- Presses the end of a toothed belt into its clamp, so that the teeth cannot climb out of their grooves.
- Belt: 30 mm wide, 5 mm pitch, eight teeth in the clamp, pull up to 1.1 kN.
- Clamp body: steel, 40 mm along the belt and 50 mm across. A 30.8 mm channel for the belt runs down its middle and leaves a 9.6 mm rim on each side.
- The belt's back stands 0.2 mm above the rims.
- The clamp rides up and down with a robot's arm, so the part must stay within the body's outline.
- The belt is changed with hand tools.
- 300 a year, two in each robot.

The grooves carry the pull; the plate only has to keep the teeth down. Taking half the pull as the lifting force, 550 N, the plate bends between its screw rows with 550 x 6.5 = 3.6 N m. At 40 mm length and 5 mm thickness that is 3,575 / 167 = 21.4 MPa, so mild steel stays flat enough to press all eight teeth.

It is a 40 x 50 mm rectangle, laser-cut from S235 plate, with the holes drilled in a jig. Six M4 screws sit in two rows 41 mm apart. This puts them near the middle of the rims, clear of belt and channel, and M4 leaves 2.25 mm of metal at the plate's edge.

The underside is plain. The belt stands proud of the rims, so the flat plate bears on the belt first. The plate is blackened.

The model, in CadQuery:

```python
"""Belt plate."""

import cadquery as cq

CLEAR = {3: 3.4, 4: 4.5, 5: 5.5, 6: 6.6, 8: 9, 10: 11, 12: 13.5, 16: 17.5}

BELT_PITCH = 5
CLAMPED_TEETH = 8
BELT_BLOCK_L = CLAMPED_TEETH * BELT_PITCH
BELT_BLOCK_W = 50
BELT_PLATE_T = 5
BELT_BLOCK_SCREWS = [(x, y) for x in (5, 20, 35) for y in (-20.5, 20.5)]

length = BELT_BLOCK_L
width = BELT_BLOCK_W
t = BELT_PLATE_T
points = BELT_BLOCK_SCREWS
m = 4

result = (
    cq.Workplane("XY")
    .box(length, width, t, centered=(False, True, False))
    .edges("|Z")
    .fillet(2)
    .workplane(origin=(0, 0, 0))
    .pushPoints(points)
    .circle(CLEAR[m] / 2)
    .cutThruAll()
)
```
